An air cylinder in a guide block presses labels on to products. Your part carries that block from a base plate that lies to one side of it; 100 a year.

Datum: the cylinder's axis and the top of the base plate. The block is 88 mm wide, stands from 236 to 340 mm up, and its flat back is 14 mm behind the axis. The base plate offers a strip from 56 to 174 mm to the left. Below the block, a moving pad sweeps 50 mm to each side of the axis. A control box, 160 mm high, stands on the strip in front of your part and uses it as its back. Its 86 x 70 mm circuit board hangs there, centred 112 mm left and 124 mm up. The box's two side walls, 10 mm thick and flush with the strip's ends, are each held to your part from behind by two M4 screws, 76 and 143 mm up. Two 4 mm air tubes and a lead run from the box to the cylinder, behind your part. The cylinder reacts with 120 N upward. The block must return to its place after service.

The pad's path rules out a post under the block, so the part rises beside it and reaches across above. Everything lies in one plane, behind the block's back, so one flat plate does it: 10 mm 6061, laser cut, with only the foot milled square.

The foot is 118 mm wide and fills the strip. Its edge stays 6 mm clear of the pad. Above the box the plate narrows to a 47 mm neck, then turns across behind the block. The 120 N acts 80 mm to the side of the neck and 19 mm in front of it, which gives about 3 MPa each way. The thickness is there for the threads and dowels in the foot's edge, and for stiffness.

Four M5 countersunk screws and two 4 mm dowels place the block. An 18 mm hole lets tubes and lead out of the box, and a 14 x 84 mm slot behind the barrel lets them in again. Four holes, 78 x 62 mm apart, carry the board.

CAD program (build123d, mm):

```python
"""Tamp bracket. The box's back, which rises to carry the guide block; both walls are screwed to it as its gussets.

The cylinder's axis stands at x = -92, y = -69; z = 0 is the top of the base plate, and y points to the back."""

import math
from build123d import *

X, Y, Z = Vector(1, 0, 0), Vector(0, 1, 0), Vector(0, 0, 1)
CUT = Mode.SUBTRACT
PITCH = {3: 0.5, 4: 0.7, 5: 0.8, 6: 1, 8: 1.25, 12: 1.5, 16: 1.5}
CLEAR = {3: 3.4, 4: 4.5, 5: 5.5, 6: 6.6, 8: 9}
SUNK = 2.24  # ISO 10642 head over its thread
LEAD_IN = 0.5
DOWEL, DOWEL_GRIP = 4, 6  # ISO 2338 4x12, half in each piece
COLUMN_Y = 90
COLUMN_D = 50
TUBE_D = 40
BORE_GAP = 5
TUBE_Y = COLUMN_Y - COLUMN_D / 2 - BORE_GAP - TUBE_D / 2
BASE_X = (-266, 2)
ADAPTER_X = -300
ADAPTER_BOLTS = [(x, y) for x in (-18, 18) for y in (-30, 30)]
BOX_X = (BASE_X[0], -148)
BOX_Y = (-130, -45)
BOX_H = 160
BOX_WALL = 10
WALL_XS = (BOX_X[0] + BOX_WALL / 2, BOX_X[1] - BOX_WALL / 2)
WALL_BOLTS_Y = (-118, -86)
BACK_SCREWS_Z = (76, 143)
STRIP_X = -172
STRIP_FOOT_Y = (-112, -94)
GROMMET_AT, GROMMET_HOLE = (-194, 58), 18
BOARD_EDGE = 4
BOARD_SPAN = 100
CONTROL_BOARD, CONTROL_AT = (86, 70), (-204, 124)
TAMP_X = -92
TAMP_Y = -69
BLOCK_T = 28
BLOCK_Z = 236
BLOCK_H = 104
BLOCK_SCREWS = [(x, z) for x in (-20.5, 20.5) for z in (266, 326)]
BLOCK_DOWELS = [(x, 296) for x in (-20.5, 20.5)]
BRACKET_LEG, BRACKET_END, BRACKET_CHAMFER, BRACKET_BOLTS_X, BRACKET_DOWELS_X, CLIP_AT = -195, TAMP_X + 30, 17, (-244, -207, -170), (-226, -188), (-166, 330)
TUBE_WINDOW = (14, 84, 290)


def across(axis, at):
    """The sketch plane square to x, y or z at that coordinate; its axes are the other two, in order."""
    return {"x": Plane.YZ.offset(at), "y": Plane.XZ.offset(-at), "z": Plane.XY.offset(at)}[axis]


def outline(points, radius=0):
    """A polygon; a third number, or radius, rounds that corner."""
    with BuildSketch() as sketch:
        corners = [p[:2] for p in points]
        turning = sum(a[0] * b[1] - a[1] * b[0] for a, b in zip(corners, corners[1:] + corners[:1]))
        Polygon(*(corners if turning > 0 else corners[::-1]), align=None)
        for p in points:
            if r := p[2] if len(p) > 2 else radius:
                fillet(sketch.vertices().sort_by_distance((p[0], p[1], 0))[0], r)
    return sketch.sketch


def slot(w, long, at=(0, 0), angle=0):
    with BuildSketch() as sketch:
        with Locations(at):
            SlotOverall(long, w, rotation=angle)
    return sketch.sketch


def prism(sketch, axis, start, end, mode=Mode.ADD):
    """Extrudes a sketch along x, y or z."""
    extrude((across(axis, start) * sketch).faces(), amount=abs(end - start), dir={"x": X, "y": Y, "z": Z}[axis] * math.copysign(1, end - start), mode=mode)


def seat(point, way):
    """A place at that point whose z points that way."""
    return Plane(origin=point, z_dir=way).location


def turned(profile, points=((0, 0, 0),), way=Z, mode=Mode.ADD):
    """Revolves (diameter, height) pairs about an axis through each point."""
    half = Face(Wire.make_polygon([(d / 2, 0, h) for d, h in profile]))
    body = Solid.revolve(half, 360, Axis.Z)
    add([seat(p, way) * body for p in points], mode=mode)


def drill(points, way, d, deep, sink=0, point=False):
    """Holes from these points; sink is the diameter of a 90 degree countersink or lead-in."""
    mouth = [(sink, 0), (d, (sink - d) / 2)] if sink else [(d, 0)]
    turned([(0, 0), *mouth, (d, deep), (0, deep + 0.3 * d * point)], points, way, CUT)


def tap(points, way, size, deep):
    """Blind tapped holes: the tap drill goes three pitches past the thread."""
    core, end = round(size - PITCH[size], 1), deep + 3 * PITCH[size]
    turned([(0, 0), (size, 0), (size, deep), (core, deep), (core, end), (0, end + 0.3 * core)], points, way, CUT)


def countersink(points, way, size, deep):
    drill(points, way, CLEAR[size], deep, sink=round(SUNK * size, 2))


def dowel_holes(points, way, deep=DOWEL_GRIP + 1.5):
    drill(points, way, DOWEL, deep, sink=DOWEL + 2 * LEAD_IN, point=True)


def pair(centre, apart):
    return (centre - apart / 2, centre + apart / 2)


def on_y(y, points):
    return [(p[0], y, p[1]) for p in points]


def on_z(z, points):
    return [(*p, z) for p in points]


def board_holes(size, at=(0, 0)):
    return [(u, v) for u in (*pair(at[0], size[0] - 2 * BOARD_EDGE), *at[:size[0] > BOARD_SPAN]) for v in pair(at[1], size[1] - 2 * BOARD_EDGE)]


BRACKET_Y = (TAMP_Y + BLOCK_T / 2, BOX_Y[1])
BRACKET_MID = sum(BRACKET_Y) / 2
BASE_BOLTS = {
    8: [(ADAPTER_X + x, TUBE_Y + y) for x, y in ADAPTER_BOLTS],
    5: [(x, BRACKET_MID) for x in BRACKET_BOLTS_X],
    4: [(x, y) for x in WALL_XS for y in WALL_BOLTS_Y],
    3: [(STRIP_X, y) for y in STRIP_FOOT_Y],
}
BACK_SCREWS = [(x, z) for x in WALL_XS for z in BACK_SCREWS_Z]

with BuildPart() as bracket:
    (left, right), top = BOX_X, BLOCK_Z + BLOCK_H
    prism(outline([(left, 0), (right, 0), (right, BLOCK_Z, 8), (BRACKET_END, BLOCK_Z, 2), (BRACKET_END, top, 2), (BRACKET_LEG + BRACKET_CHAMFER, top, 4), (BRACKET_LEG, top - BRACKET_CHAMFER, 4), (BRACKET_LEG, BOX_H), (left, BOX_H)]), "y", *BRACKET_Y)
    front, back = BRACKET_Y
    prism(slot(*TUBE_WINDOW[:2], (TAMP_X, TUBE_WINDOW[2]), 90), "y", front, back, CUT)
    drill(on_y(front, [GROMMET_AT]), Y, GROMMET_HOLE, BOX_WALL)
    countersink([(TAMP_X + x, back, z) for x, z in BLOCK_SCREWS], -Y, 5, BOX_WALL)
    drill([(TAMP_X + x, front, z) for x, z in BLOCK_DOWELS], Y, DOWEL, BOX_WALL, sink=DOWEL + 2 * LEAD_IN)
    drill(on_y(front, board_holes(CONTROL_BOARD, CONTROL_AT)), Y, 3, BOX_WALL)
    drill(on_y(front, [CLIP_AT]), Y, 5, BOX_WALL)
    drill(on_y(front, BACK_SCREWS), Y, CLEAR[4], BOX_WALL)
    tap(on_z(0, BASE_BOLTS[5]), Z, 5, 12)
    dowel_holes([(x, BRACKET_MID, 0) for x in BRACKET_DOWELS_X], Z)

result = bracket.part
```
